We need 600 short axles a year for the belt idlers of a screwdriving machine. Each stands on a 4 mm thick steel slide, whose top is the datum, and an M4 x 12 countersunk screw comes up through the slide into it. The toothed wheel runs on two 8 x 16 x 5 ball bearings with a 5 mm spacer between them, stacked from 4.5 to 19.5 above the slide. From above, an M4 x 8 screw and a 0.8 mm washer must hold the inner rings tight.

The wheel's underside is 3 above the slide, with a 14 mm hole in it. The belt pulls 200 N sideways, 12 up. It runs indoors, under a cover.

Everything here is round and on one axis, so the post is turned from C45, tapped through and parted off in one chucking. One M4 thread, 19.2 long, serves both screws. The lower one enters 8 mm and the upper about 7, so they don't meet.

The foot is 14 across and 2.5 thick, which leaves 0.5 under the wheel. The belt tips it with 200 × 12 = 2,400 N mm. Over the foot's 7 mm radius the screw must hold 343 N, easy for M4. Above the foot, a 10.4 shoulder reaches into the wheel's hole and touches only the bearing's inner ring.

The 8 mm journal is 14.7 long for a 15 mm stack. The washer therefore presses on the bearing and not on the post. At the journal's root the bending stress is 200 × 7.5 / 47 = 32 MPa, with the thread's bore taken off.

The model, in FreeCAD:

```python
"""Idler post. z = 0 is the slide's underside; the datum, the slide's top, is at z = 4."""

import FreeCAD as App
import Part
from FreeCAD import Vector

LEAD_IN = 0.4

BELT_WIDTH = 15
BELT_Z = 8.5
PULLEY_Z = (7, 25)
ANGLE_WALL = 4
POST_TOP = BELT_Z + BELT_WIDTH - 0.3


def turned(corners):
    """Revolves (radius, z) corners about the z axis."""
    points = [Vector(r, 0, z) for r, z in corners]
    section = Part.Face(Part.makePolygon(points + points[:1]))
    return section.revolve(Vector(0, 0, 0), Vector(0, 0, 1), 360)


def tap(shape, point, m, depth):
    return shape.cut(Part.makeCylinder(m / 2, depth, point, Vector(0, 0, -1)))


POST_PROFILE = [(0, ANGLE_WALL), (7, ANGLE_WALL), (7, PULLEY_Z[0] - 0.5), (5.2, PULLEY_Z[0] - 0.5), (5.2, BELT_Z), (4, BELT_Z), (4, POST_TOP - LEAD_IN),
                (4 - LEAD_IN, POST_TOP), (0, POST_TOP)]

post = turned(POST_PROFILE)
post = tap(post, Vector(0, 0, POST_TOP), 4, POST_TOP - ANGLE_WALL)

result = post
Part.show(result)
```
